A small polypropylene water tank in a cleaning robot needs a tight top that also holds its level probe. The tank's rim is a ring sector between radii 142 and 170 mm, 14.5° to each side of its middle, with outside corners of R5 and walls 1.8 thick; from the rim upward there are only 2 mm of room, except over the probe. The probe has a Ø6 stem, 5.3 long under a Ø9 head, and stands at radius 151, 7° from the middle toward the angle's positive side, while an overflow pipe that also vents the tank ends 1.5 below the rim at radius 153 in the middle. Shaking and tilting splash water against it, filling adds hardly any pressure, and 200,000 are needed yearly.

Few glues hold on polypropylene, but it welds well to itself. The lid is therefore moulded in PP too and welded to the tank's rim.

A flat plate of 1.8 mm follows the rim's outline and stays within the 2 mm of room. Under it a rib 3 mm deep runs round just inside the tank's walls. Its lowest 1 mm is 1.3 mm thick and has 0.1 mm of play. It places the lid for welding and stiffens the plate.

Plate and rim alone would meet flat on flat, so an ultrasonic weld would start unevenly and the seam could leak. A pointed ridge under the plate wouldn't surely seal it, as molten PP sets quickly and may not spread across the rim. The rib therefore makes a shear joint: its upper 2 mm are thickened outward by 0.5 mm, so that they overlap the tank's wall by 0.4 mm all round. The overlap melts as the lid is pressed down until the plate lies on the rim; meanwhile a close-fitting nest must keep the tank's walls from spreading.

The plate alone would grip too little of the probe's stem. A Ø9 boss goes 3.5 mm down into the tank, so the 5.9 mm hole is 5.3 mm long, as long as the stem. The stem is pressed in with 0.1 mm of interference, and its head rests on top.

Over the overflow pipe the underside stays flat, so the 1.5 mm gap remains open and the tank can breathe. All features draw straight up or down, and the mould parts at the face that lies on the rim.

The model, in CadQuery:

```python
"""Tank lid. The tank's rim is at z = 62; the ring's centre is at x = y = 0, and the sector's middle lies toward -y (270 degrees)."""

import math
import cadquery as cq

THIN = 1.8  # covers, cases and ducts
DRAFT = 1.0
PRESS = 0.1  # interference of a pin or ring in a moulding
TANK_R, TANK_SWEEP, TANK_Z = (142, 170), 14.5, 62
PROBE_R, PROBE_ANGLE, PROBE_D, PROBE_Z = 151, 7, 6, 58.5


def tan(angle):
    return math.tan(math.radians(angle))


def polar(r, angle, about=(0, 0)):
    return about[0] + r * math.cos(math.radians(angle)), about[1] + r * math.sin(math.radians(angle))


def sector(z, r0, r1, a0, a1, r, inset=0.0):
    """A ring sector with corners of radius r, its whole outline then moved inward by the inset."""
    middle, corner = (a0 + a1) / 2, r - inset
    inner = math.degrees(math.asin(r / (r0 + r)))  # from a side to the corner's centre
    outer = math.degrees(math.asin(r / (r1 - r)))
    outline = cq.Workplane("XY", origin=(0, 0, z)).moveTo(*polar(r1 - inset, a0 + outer))
    outline = outline.threePointArc(polar(r1 - inset, middle), polar(r1 - inset, a1 - outer))
    for k, angle, start, end in (
        (r1 - r, a1 - outer, a1 - outer, a1 + 90),
        (r0 + r, a1 - inner, a1 + 90, a1 - inner + 180),
        (r0 + r, a0 + inner, a0 + inner - 180, a0 - 90),
        (r1 - r, a0 + outer, a0 - 90, a0 + outer),
    ):
        centre = polar(k, angle)
        if start == a1 + 90 or start == a0 - 90:
            outline = outline.lineTo(*polar(corner, start, centre))
        elif angle == a0 + inner:
            outline = outline.threePointArc(polar(r0 + inset, middle), polar(r0 + inset, angle))
        outline = outline.threePointArc(polar(corner, (start + end) / 2, centre), polar(corner, end, centre))
    return outline.wire()


def tank_plan(z, grow=0.0, inset=0.0):
    sweep = TANK_SWEEP + math.degrees(grow / (sum(TANK_R) / 2))
    return sector(z, TANK_R[0] - grow, TANK_R[1] + grow, 270 - sweep, 270 + sweep, 5 + grow, inset)


def pad(grow, z0, z1):
    """The tank's outline at z0, narrowing toward z1 by the draft."""
    ends = [tank_plan(z0, grow).val(), tank_plan(z1, grow, abs(z1 - z0) * tan(DRAFT)).val()]
    return cq.Workplane(obj=cq.Solid.makeLoft(ends, True))


def post(at, d, z0, z1):
    """A round pad."""
    high = abs(z1 - z0)
    return cq.Workplane(
        obj=cq.Solid.makeCone(d / 2, d / 2 - high * tan(DRAFT), high, cq.Vector(*at, z0), cq.Vector(0, 0, z1 - z0))
    )


def hole(at, d, z0, z1):
    return cq.Workplane("XY", origin=(*at, z0)).circle(d / 2).extrude(z1 - z0)


top, probe = TANK_Z + THIN, polar(PROBE_R, 270 + PROBE_ANGLE)
result = (
    tank_plan(TANK_Z)
    .extrude(top - TANK_Z)
    .union(pad(-THIN - 0.1, TANK_Z, TANK_Z - 3))
    .union(pad(0.4 - THIN, TANK_Z, TANK_Z - 2))  # overlaps the tank's wall, and makes the weld's shear joint
    .cut(pad(-THIN - 1.4, TANK_Z - 3, TANK_Z))
    .union(post(probe, PROBE_D + 3, TANK_Z, PROBE_Z))
    .cut(hole(probe, PROBE_D - PRESS, PROBE_Z, top))
)
```
